- One half of a clear, sealed ball. Wheels run on the inside in every direction, also across the seam.
- Datum: ball centre, z toward this half's pole.
- Outside: must suit a cradle for a 73 mm ball.
- Other half: running face of radius 33.5. Its outer rim is at z −0.75. Its groove lies between radii 34.2 and 35.5, with the floor at z −2.05; the groove's inner wall ends at z −1.45.
- Soft seam band: radii 35.35 to 36.3, 1.75 mm wide when free, to be squeezed to 1.5 mm. This half carries it.
- Loads: 3.8 N from each of two tyres; falls of 0.7 m on to a hard floor.
- IP67; closed once and never opened.
- 200,000 a year.

Clear and tough means polycarbonate, moulded in a polished tool and fed at the pole. Cradle and running face give a 3 mm wall.

The halves are never opened, so I weld them by ultrasound. This half has a tongue 1 mm thick, which leaves 0.15 mm a side in the groove for scatter and for flash. Its end carries a pointed ridge 0.3 mm high: the sound's energy gathers there, and the ridge melts on the groove's floor.

Inside the tongue a shoulder carries the running face on to z −1.4. That is 0.05 mm short of the other half's inner wall, so the ridge can melt down fully before the faces meet. A small chamfer keeps its edge from catching the tyres.

Outside, a ledge at z 0.75 backs the band. With the other rim at −0.75 it squeezes the band to 1.5 mm.

CAD program (OpenSCAD, mm):

```openscad
// Lip shell. The half that carries the band; its lip, with the weld ridge on its end, reaches into the other half's groove.

$fn = 200;

BALL_R = 73 / 2;
SHELL_WALL = 3;
TRACK_R = BALL_R - SHELL_WALL;  // the inner face, on which wheels and idlers run
BAND_W = 1.5;
// the lip is a tongue that stands in a groove of the other half
LIP_R = 35.35;
LIP_T = 1;
LIP_LAP = 1.3;
// the groove's inner wall, on which the running faces meet
DAM_H = 0.6;
SEAM_GAP = 0.05;
SEAM_EASE = 0.1;
DIRECTOR_H = 0.3;  // ridge that melts on the groove's floor in the ultrasonic weld

function arc(radius, from, to, steps = $fn / 4) =
    [for (i = [0 : steps]) let (a = from + (to - from) * i / steps) radius * [cos(a), sin(a)]];

end = -BAND_W / 2 - LIP_LAP;
shoulder = end + DAM_H + SEAM_GAP;
rim = asin(BAND_W / 2 / BALL_R);  // angle above the equator
r = LIP_R - LIP_T / 2;
draft = 0.02;
flank = [
    [LIP_T / 2 - draft, end + SEAM_EASE],
    [LIP_T / 2 - SEAM_EASE, end],
    [DIRECTOR_H, end]
];

module profile() {
    polygon(concat(
        arc(BALL_R, 90, rim),
        [[LIP_R, BAND_W / 2]],
        [for (p = flank) [r + p[0], p[1]]],
        [[r, end - DIRECTOR_H]],
        [for (i = [len(flank) - 1 : -1 : 0]) [r - flank[i][0], flank[i][1]]],
        [
            [LIP_R - LIP_T, shoulder],
            [TRACK_R + SEAM_EASE, shoulder],
            [TRACK_R, shoulder + 2 * SEAM_EASE]
        ],
        arc(TRACK_R, 0, 90)
    ));
}

rotate_extrude() profile();
```
